- Middle member of a three-stage reduction: a large gear and a small one that turn together on a fixed, hardened 3 mm pin at 185 r/min.
- Datum: the end face at the large gear, at 0.
- Input: a 12-tooth pinion, module 0.5, 20°, shift +0.4, toothed from 0 to 5.7 mm, axis 15.56 mm away. Ratio 50:12.
- Output: a 45-tooth wheel, module 1, shift −0.4, from 4.7 to 9.7 mm, axis 28.62 mm away, 46.2 mm across. Ratio 45:12. It must not touch the large gear.
- Shims at both ends, 10.1 mm apart; 0.2 mm of play on each side.
- Worst load: a stall with 1.8 N·m on the small gear, reversing.
- Greased, up to 60 °C; 50,000 wanted each year.

Two gears sit side by side with hardly any space between them, so a hob for the small one would have nowhere to run out. Pressing and sintering forms both in one piece with finished teeth. The steps all face one way, so the part leaves the die straight. It is hardened, and the bore is ground to 3.04 mm.

The large gear is 4 mm wide. The small gear's teeth start right at its face and run on to 9.7 mm. The first 0.7 mm is clearance to the output wheel, and the other 5 mm carries load.

In a stall the small gear transmits 1.8 N·m / 6 mm = 300 N. On 5 mm of module 1, with a form factor of about 3, that is 180 MPa at the root, well within hardened sintered steel. The shift of +0.4 keeps its twelve teeth from being undercut, and the large gear takes −0.4 to suit its mate.

The part in FreeCAD (millimetres):

```python
"""Second cluster."""

import math
import FreeCAD as App
import Part
from FreeCAD import Vector


def polar(radius, angle):
    return Vector(radius * math.cos(math.radians(angle)), radius * math.sin(math.radians(angle)), 0)


MODULE_2 = 0.5
WHEEL_2 = 50
MODULE_3 = 1.0
PINION_3 = 12
PRESSURE_ANGLE = 20
SHIFT = 0.4  # profile shift: plus on the small gear, minus on the large one
BACKLASH = 0.07  # taken off each steel tooth, in modules
PIN_RUN = 3.04
WHEEL_GAP = 0.7
WHEEL_2_W = 4
WHEEL_3_W = 5
SECOND_L = WHEEL_2_W + WHEEL_GAP + WHEEL_3_W


def tip_diameter(module, teeth, shift):
    return module * (teeth + 2 + 2 * shift)


def gear(module, teeth, shift, thinning=BACKLASH):
    """Outline of an involute spur gear with a tooth on +x."""
    pressure = math.radians(PRESSURE_ANGLE)
    base, tip = module * teeth / 2 * math.cos(pressure), tip_diameter(module, teeth, shift) / 2
    root, round_root = tip - 2.25 * module, 0.3 * module

    def half_tooth(radius):
        roll = math.acos(min(base / radius, 1))
        thick = (math.pi / 2 + 2 * shift * math.tan(pressure) - thinning) / teeth
        return math.degrees(thick + math.tan(pressure) - pressure - math.tan(roll) + roll)

    radii = [root + round_root + (tip - root - round_root) * k / 6 for k in range(7)]
    foot, spread = half_tooth(radii[0]), math.degrees(round_root / root)
    edges = []
    for k in range(teeth):
        middle = 360 * k / teeth
        for side in (-1, 1):
            flank = [polar(r, middle + side * half_tooth(r)) for r in radii]
            hollow = polar(root + 0.3 * round_root, middle + side * (foot + 0.3 * spread))
            involute = Part.BSplineCurve()
            involute.interpolate(flank)
            edges.append(involute.toShape())
            edges.append(Part.Arc(flank[0], hollow, polar(root, middle + side * (foot + spread))).toShape())
        edges.append(Part.Arc(*(polar(tip, middle + side * half_tooth(tip)) for side in (-1, 0, 1))).toShape())
        edges.append(Part.Arc(*(polar(root, middle + a) for a in (foot + spread, 180 / teeth, 360 / teeth - foot - spread))).toShape())
    return Part.Face(Part.Wire(Part.sortEdges(edges)[0]))


wheel = gear(MODULE_2, WHEEL_2, -SHIFT).extrude(Vector(0, 0, WHEEL_2_W))
pinion = gear(MODULE_3, PINION_3, SHIFT).extrude(Vector(0, 0, SECOND_L))
cluster = wheel.fuse(pinion).removeSplitter()
cluster = cluster.cut(Part.makeCylinder(PIN_RUN / 2, SECOND_L))

result = cluster
Part.show(result)
```
